Inside a flooded strut, a spring has to centre a pair of foils that swing by ±35°. Design the lever between spring and axle.

The axle is 20 mm stainless bar with a 6 mm cross hole, level and fore-and-aft, at mid-length. Bushes reach in from both sides and end 20 mm apart. The space is 48 mm fore and aft and 24 mm wide, with fully rounded ends, centred on the axle. The spring pulls straight up with 330 N, rising to 370 N, and should act 23 mm from the axle's centre. Its hook rocks in a plastic thimble, 11 mm across and 10 mm long. Foils can twist the axle with 15 N m. Stop pins of 6 mm, 23 mm from the axle's centre and 65° either side of upright, catch the lever's arm at each end of the swing.

It must come apart after years in sea water, with access only through a 10 mm hole ahead of the axle and a 6.8 mm one behind it. Ten a year.

Hub and arm differ in width, so the lever is milled from 316 bar, which matches the axle in sea water. At ten a year that needs no tooling.

The hub is 35 mm across and 18 mm wide, which leaves 1 mm to each bush, so the bushes centre it. Above 15 mm from the axle it steps down to a 10 mm arm that suits the thimble. The arm is 17 mm wide, with its eye reamed to 11 mm at 23 mm.

A 6 mm spring pin locks hub to axle. At 15 N m each side of the axle carries 15 / 0.02 = 750 N. The pin's hole enters from aft and stops 2.5 mm short of the far side. A 5.2 mm hole meets it from ahead: its step stops the pin, and a 5 mm punch can drive the pin out again.

The axle's bore has a 1 mm lead-in, because the axle is pushed in blind.

The part in build123d (millimetres):

```python
"""Crank. The spring pulls its arm in line with the strut, which centres the foils from either side. Drawn with the axle along z, x aft and y up; the arm lies between z = 0 and z = 10."""

import math
from collections import namedtuple
from build123d import *

Z = Vector(0, 0, 1)
PITCH = {3: 0.5, 4: 0.7, 5: 0.8, 6: 1, 8: 1.25, 10: 1.5, 12: 1.5, 16: 1.5, 24: 1.5, 25: 1.5}  # from M12 they are gland threads
CLEAR = {3: 3.4, 4: 4.5, 5: 5.5, 6: 6.6, 8: 9, 10: 11}
AXLE_D = 20
CRANK_T = 10
CRANK_HUB = 35
CRANK_ARM = 17
CRANK_R = 23
CRANK_W, CRANK_STEP, CRANK_FILLET = 18, 15, 6.5  # the hub is three pins wide, and steps down to the arm this far above the axle
BOW_PIN, STERN_PIN, CRANK_PIN_L = 5, 6, 32  # this crank is for the boat's stern; the one at the bow has a 5 mm pin, so that a mix-up shows when both are pinned. Both pins enter from aft only
KNOCK_OUT = {BOW_PIN: 4.2, STERN_PIN: 5.2}  # the hole ahead of each pin stops it, and passes a pin punch of 4 or 5, which covers the hollow pin's end
THIMBLE_D = 11
Drilled = namedtuple("Drilled", "at along d depth kind lead", defaults=("plain", 0))


def at(point, way=Z, x=None):
    """The place at point whose z axis runs along way."""
    return Plane(origin=point, x_dir=x, z_dir=way).location


def polar(radius, degrees):
    return radius * math.cos(math.radians(degrees)), radius * math.sin(math.radians(degrees))


def block(x0, x1, y0, y1, z0, z1, mode=Mode.ADD):
    with Locations(((x0 + x1) / 2, (y0 + y1) / 2, (z0 + z1) / 2)):
        Box(abs(x1 - x0), abs(y1 - y0), abs(z1 - z0), mode=mode)


def turned(profile):
    """A half section of (r, z) points revolved about z; a third number is the radius of the arc that leads to that point."""
    with BuildPart() as part:
        with BuildSketch(Plane.XZ):
            with BuildLine():
                for a, b in zip(profile, [*profile[1:], profile[0]]):
                    RadiusArc(a[:2], b[:2], b[2]) if len(b) > 2 else Line(a[:2], b)
            make_face()
        revolve(axis=Axis.Z)
    return part.part


def drill_point(d):
    return d / 2 / math.tan(math.radians(59))


def drill(holes):
    """Cuts drilled holes in the part being built; threads are plain, at their major diameter."""
    tools = []
    for hole in holes:
        r, depth = hole.d / 2, hole.depth
        if hole.kind == "blind":
            core, deep = r - PITCH[hole.d] / 2, depth + 3 * PITCH[hole.d]
            profile = [(r, 0), (r, depth), (core, depth), (core, deep), (0, deep + drill_point(2 * core))]
        elif hole.kind in ("stopped", "stepped"):
            profile = [(r, 0), (r, depth), (0, depth + drill_point(hole.d))]
        elif hole.kind == "sunk":
            head, r = 1.12 * hole.d + 0.1, CLEAR[hole.d] / 2
            profile = [(head, 0), (r, head - r), (r, depth), (0, depth)]
        elif hole.lead:
            profile = [(r + hole.lead, 0), (r, hole.lead), (r, depth), (0, depth)]
        else:
            profile = [(r, 0), (r, depth), (0, depth)]
        tools.append(turned([(0, 0), *profile]).moved(at(hole.at, hole.along)))
    add(tools, mode=Mode.SUBTRACT)


def through(points, d, thickness, kind="tapped"):
    """Holes down through a plate that lies on z = 0."""
    return [Drilled((x, y, thickness), -Z, d, thickness, kind) for x, y in points]


def crank_holes(rake, pin):
    """The pin's hole lies level in the boat, and is stepped; the bore has a lead-in on the side from which the axle comes."""
    aft, middle, r = Vector(*polar(1, -rake)), Z * (CRANK_T / 2), CRANK_HUB / 2
    return [Drilled(middle + Z * (CRANK_W / 2), -Z, AXLE_D + 0.03, CRANK_W, "reamed", 1), *through([(0, CRANK_R)], THIMBLE_D, CRANK_T, "reamed"),
            Drilled(middle + aft * r, -aft, pin, CRANK_PIN_L + 0.5, "stepped"), Drilled(middle - aft * r, aft, KNOCK_OUT[pin], 4)]


CRANK_HOLES = crank_holes(0, STERN_PIN)


def crank_outline():
    with BuildSketch() as outline:
        Circle(CRANK_HUB / 2)
        SlotCenterPoint((0, CRANK_R / 2), (0, CRANK_R), CRANK_ARM)
        fillet([v for v in outline.vertices() if abs(math.hypot(v.X, v.Y) - CRANK_HUB / 2) < 0.01 and v.Y > 5], CRANK_FILLET)
    return outline.sketch


holes = CRANK_HOLES

with BuildPart() as crank:
    extrude(crank_outline().moved(Pos(0, 0, CRANK_T / 2)), amount=CRANK_W / 2, both=True)
    for z0, z1 in ((-CRANK_W, 0), (CRANK_T, CRANK_W)):
        block(-CRANK_HUB, CRANK_HUB, CRANK_STEP, 2 * CRANK_R, z0, z1, Mode.SUBTRACT)
    drill(holes)

result = crank.part
```
